A small solar panel on a line robot has a four-sided frame. This is its shorter member, used at top and bottom. The datum is the middle of its outer edge, at the frame's front face.

- Frame: 238 × 270 outside. This member is 238 long and meets the longer ones at 45 degrees.
- Laminate: glass and cells, 232 × 264 × 4, centred in the frame. It needs 1 mm of silicone round its edge and behind it.
- Corner plates on the back: M3 screws at 89 each way from the middle, 12 in from the outer edge, entering by 3.5.
- Two panel brackets on the back: M3 screws at 59 each way, 12 in, entering by 3.7.
- The back plane lies 15 behind the front.
- Panel weight about 0.9 kg; rain, ice and vibration.
- 300 a year.

The section is the same along the whole length, and the longer members can share it, so one 6063-T6 extrusion serves the frame. It is sawn to 45 degree mitres and tapped, and this member gets two drain slots.

The front carries a slot 5 mm high between two 1.5 mm lips: 4 for the laminate and 1 for silicone behind it. The outer wall is 2 thick. The laminate's edge lies 3 inside the frame, which leaves the 1 mm bed at its rim. The lips reach 13 in, so they cover 10 mm of glass. The slot is closed on both sides, so the rails are pushed onto the laminate from its edges.

The back flange is 17 wide and 4 thick. It takes M3 threads right through, and both kinds of screw end inside it. A 3 mm space separates it from the slot's rear lip, so even a slightly long screw does not touch the lip that backs the glass.

In the bottom member this space is a gutter 11 mm deep. Behind a closed outer wall water would stand in it, and as ice it could press on that lip. So the outer wall has two drain slots into the space, 3 × 10 mm, centred 105 each way from the middle and 9.5 behind the front. They are as wide as the space, so no ledge holds water back, and with one near each end it drains whichever way the line slopes. In the top member the same slots face up, and what enters them runs out of the space's open side, behind the glass.

The part in CadQuery (millimetres):

```python
"""Cross rail."""

import cadquery as cq

PANEL_W = 238
PANEL_T = 15
RAIL_FACE, RAIL_LIP, RAIL_WALL, RAIL_BACK, RAIL_BACK_T, LAMINATE_T = 13, 1.5, 2, 17, 4, 4
GLUE_BED = 1
RAIL_SCREW = 12
CORNER_SCREW = 30
BRACKET_SCREW_X = 59
DRAIN_L, DRAIN_W, DRAIN_X, DRAIN_DEEP = 10, 3, 105, 9.5  # slots into the space before the back flange; the last counts from the front
SCREW_D = 3
EDGE_R = 0.8
SIDES = (1, -1)


def rail_section():
    """The frame's profile: x inward from the outer edge, y outward from the front."""
    slot = RAIL_LIP + LAMINATE_T + GLUE_BED
    return cq.Workplane("YZ").polyline([
        (0, 0), (RAIL_FACE, 0), (RAIL_FACE, -RAIL_LIP), (RAIL_WALL, -RAIL_LIP),
        (RAIL_WALL, -slot), (RAIL_FACE, -slot), (RAIL_FACE, -slot - RAIL_LIP), (RAIL_WALL, -slot - RAIL_LIP),
        (RAIL_WALL, RAIL_BACK_T - PANEL_T), (RAIL_BACK, RAIL_BACK_T - PANEL_T), (RAIL_BACK, -PANEL_T), (0, -PANEL_T),
    ]).close()


length = PANEL_W

bar = rail_section().extrude(length / 2, both=True).edges("|X and <Y").fillet(EDGE_R)

# the mitred ends
mitre = (
    cq.Workplane("XY")
    .polyline([(-length / 2, 0), (length / 2, 0), (0, length / 2)])
    .close()
    .extrude(-PANEL_T)
)
bar = bar.intersect(mitre)

# the drain slots, through the outer wall only
drains = (
    cq.Workplane("XZ")
    .pushPoints([(s * DRAIN_X, -DRAIN_DEEP) for s in SIDES])
    .slot2D(DRAIN_L, DRAIN_W)
    .extrude(-RAIL_WALL)
)
bar = bar.cut(drains)

# corner screws and bracket screws, through the back flange
screws = (
    cq.Workplane("XY", origin=(0, 0, -PANEL_T))
    .pushPoints([(s * x, RAIL_SCREW) for x in (length / 2 - CORNER_SCREW, BRACKET_SCREW_X) for s in SIDES])
    .circle(SCREW_D / 2)
    .extrude(RAIL_BACK_T)
)
result = bar.cut(screws)
```
